- Makes a fan draw its air through a heat sink's fins instead of round them, and holds the fan.
- Datum (mm): x from the mid-plane, y rearward from the heat sink's centre, z up from the bench.
- Heat sink: x ±75.4, y ±70; fins run along y, with 2.2 gaps, their tips at z 41.5. It comes down from above after this part is fitted, under a deck plate with its underside at z 143.5.
- Chassis floor: top z 40; M4 threads at x ±88, y -18 and 55. The screw heads are 2.2 high.
- Fan: 92 square, 88 bore, 84 g, centred x 0, z 92, behind the sink with its front at y 91; M4 holes on an 82.5 square.
- Exhaust duct starts at y 91.5.
- Indoor air, up to 87 m³/h.
- 1,500 a year.

Air takes the easiest way, so the gap beside the sink must be little wider than the gaps between fins. The walls stand 2.6 mm from the outer fins, against 2.2 mm between fins.

The load is only an 84 g fan, so 1 mm galvanised steel is enough, laser-cut and bent into a U in plan.

- The top is open, because the sink comes down into it. The walls end at z 143, 0.5 mm under the deck plate.
- The rear wall stands 20 mm behind the fins. In that space, air from the outer fins can turn toward the fan's 88 mm opening.
- A flap takes the rear wall down to 0.3 mm above the chassis floor, which closes the way under the fan.
- The feet turn outward. Turned inward, they would put the screw heads at z 43.2, where the fins already hang down to 41.5.

CAD program (FreeCAD, mm):

```python
"""Duct."""

import FreeCAD as App
import Part
from FreeCAD import Vector

SHEET = 2
DUCT_T = 1
FLOOR_Z = 38
FLOOR_TOP = FLOOR_Z + SHEET
PLATE_Z = 143.5
DUCT_HALF, DUCT_Y, FAN_Z, FAN_PITCH = 79, (-48, 91), 92, 82.5
DUCT_SCREWS = [(x, y) for x in (-88, 88) for y in (-18, 55)]


def grid(dx, dy, nx=2, ny=2, at=(0, 0)):
    return [(at[0] + (i - (nx - 1) / 2) * dx, at[1] + (j - (ny - 1) / 2) * dy) for i in range(nx) for j in range(ny)]


FAN_HOLES = grid(FAN_PITCH, FAN_PITCH, at=(0, FAN_Z))


def level(z):
    return App.Placement(Vector(0, 0, z), App.Rotation())


def front_plane(y):
    return App.Placement(Vector(0, y, 0), App.Rotation(Vector(1, 0, 0), 90))


def strip(plane, length, *points, t):
    """Bent sheet, extruded from its section: the points run along one face, and the metal lies to their left."""
    face = [Vector(*p) for p in points]
    normals = [Vector(0, 0, 1).cross(b - a).normalize() for a, b in zip(face, face[1:])]
    back = [p + (m + n) * (t / (1 + m.dot(n))) for p, m, n in zip(face, [normals[0], *normals], [*normals, normals[-1]])]
    outline = Part.makePolygon([*face, *back[::-1], face[0]])
    sheet = Part.Face(outline).extrude(Vector(0, 0, length))
    for a, b, m, n in zip(face[1:], back[1:], normals, normals[1:]):
        for corner, radius in zip((b, a) if m.cross(n).z > 0 else (a, b), (t, 2 * t)):
            middle = corner + Vector(0, 0, length / 2)
            edges = [e for e in sheet.Edges if e.CenterOfMass.distanceToPoint(middle) < 1e-4]
            sheet = sheet.makeFillet(radius, edges)
    return sheet.transformed(plane.toMatrix())


def holes(plane, *sizes, depth=SHEET + 1):
    """Round holes both ways from a plane, as (diameter, places)."""
    return [
        Part.makeCylinder(d / 2, 2 * depth, Vector(x, y, -depth)).transformed(plane.toMatrix())
        for d, places in sizes
        for x, y in places
    ]


h, (front, back) = DUCT_HALF, DUCT_Y
duct = strip(
    level(FLOOR_TOP + 3), PLATE_Z - FLOOR_TOP - 3.5,
    (h, front), (h, back), (-h, back), (-h, front), t=DUCT_T,
)
lip = Part.makeBox(2 * h - 6 * DUCT_T, DUCT_T, 5, Vector(3 * DUCT_T - h, back - DUCT_T, FLOOR_TOP + 0.3))

flange_plane, flange_length = front_plane(back - 25), back - front - 45
right = strip(
    flange_plane, flange_length,
    (h - DUCT_T, 50), (h - DUCT_T, FLOOR_TOP), (h + 16, FLOOR_TOP), t=DUCT_T,
)
left = strip(
    flange_plane, flange_length,
    (-h - 16, FLOOR_TOP), (DUCT_T - h, FLOOR_TOP), (DUCT_T - h, 50), t=DUCT_T,
)
duct = duct.fuse([lip, right, left]).removeSplitter()

duct = duct.cut(holes(level(FLOOR_TOP), (4.8, DUCT_SCREWS)))
duct = duct.cut(holes(front_plane(back), (88, [(0, FAN_Z)]), (4.5, FAN_HOLES)))

result = duct
Part.show(result)
```
